We need the spindle that turns a robot bird's head. Heights are along its axis, from the neck face.

A servo drives it from below through a floating disc with a slot 4.05 mm wide and 3 mm deep, whose floor is at -10.6. Peak torque is 1.8 N m. The disc needs about half a millimetre of end float. Two 8 x 22 x 7 mm ball bearings sit at -6 to 1 and at 11 to 18, with inner rings 12.5 mm across. They must be held apart, and the spindle must not slide through them. A V-ring for 8 mm sits from 21.5 to 26. The head's hub, bored 8.05 mm, sits from 28 to 40 and is fixed by an M4 set screw at 34, square to the disc's slot.

In a storm the head pushes sideways with 15 N at a height of 45. Some rain gets as far as the V-ring. Volume: 60 a year.

Rain calls for stainless, and 303 turns well. The V-ring turns with the spindle and rubs on the housing below it, not on the steel. The part is turned from bar, and then the tang and the flat are milled.

Between the bearings it has a shoulder 11 mm in diameter and 10 mm long. It spaces the inner rings without touching the outer ones, and each bearing is pushed on from its own end. The seats are 8.005 mm, a light press.

The lower end is milled to a tang 4 mm thick and 3.5 mm long. It starts at -10.1, half a millimetre above the slot's floor, and the full diameter returns before the bearing. The tang is the weakest place: 1.8 N m on a section of about 8 by 4 mm gives 57 MPa in shear. Sideways load is slight, 15 N x 30.5 mm from the middle of the upper bearing, on 50 mm³, or 9 MPa.

For the set screw there is a flat 0.5 mm deep and 6 mm long, so its burr cannot jam the hub.

CAD program (build123d, mm):

```python
"""Neck shaft."""

from build123d import *

UP = (Align.CENTER, Align.CENTER, Align.MIN)
LEFT, RIGHT = SIDES = 1, -1
FLAT_L = 6
BULKHEAD_Z = (-31, -4)
NECK_SHAFT_D = 8
BEARING_W = 7
BEARINGS_Z = (-6, 11)
SHAFT_PRESS = 0.005
SHOULDER_D = 11
HUB_Z = 28
HUB_L = 12
NECK_FLAT = 7.5
DISC_T = 8.5
TANG = 4
TANG_DEEP = 3
COUPLING_FLOAT = 0.5
SERVO_EAR_T = 2.5
HORN_TOP = 17.4
SERVO_Z = BULKHEAD_Z[0] - SERVO_EAR_T
DISC_Z = SERVO_Z + HORN_TOP
TANG_Z = DISC_Z + DISC_T - TANG_DEEP + COUPLING_FLOAT
HUB_TOP = HUB_Z + HUB_L


def turned(profile):
    """A solid turned about z from its profile (radius, z)."""
    with BuildPart() as piece:
        with BuildSketch(Plane.XZ):
            Polygon(*profile, align=None)
        revolve(axis=Axis.Z)
    return piece.part


r, low, high = (NECK_SHAFT_D + SHAFT_PRESS) / 2, BEARINGS_Z[0] + BEARING_W, BEARINGS_Z[1]
with BuildPart() as shaft:
    add(turned([(0, TANG_Z), (r - 0.4, TANG_Z), (r, TANG_Z + 0.4), (r, low), (SHOULDER_D / 2, low), (SHOULDER_D / 2, high), (r, high), (r, HUB_TOP - 0.5), (r - 0.5, HUB_TOP), (0, HUB_TOP)]))
    with Locations(*[(s * (TANG / 2 + r), 0, TANG_Z) for s in SIDES]):
        Box(2 * r, 2 * r, TANG_DEEP + 0.5, align=UP, mode=Mode.SUBTRACT)
    with Locations((-NECK_FLAT, 0, HUB_Z + HUB_L / 2)):
        Box(2 * r, 2 * r, FLAT_L, mode=Mode.SUBTRACT)

result = shaft.part
```
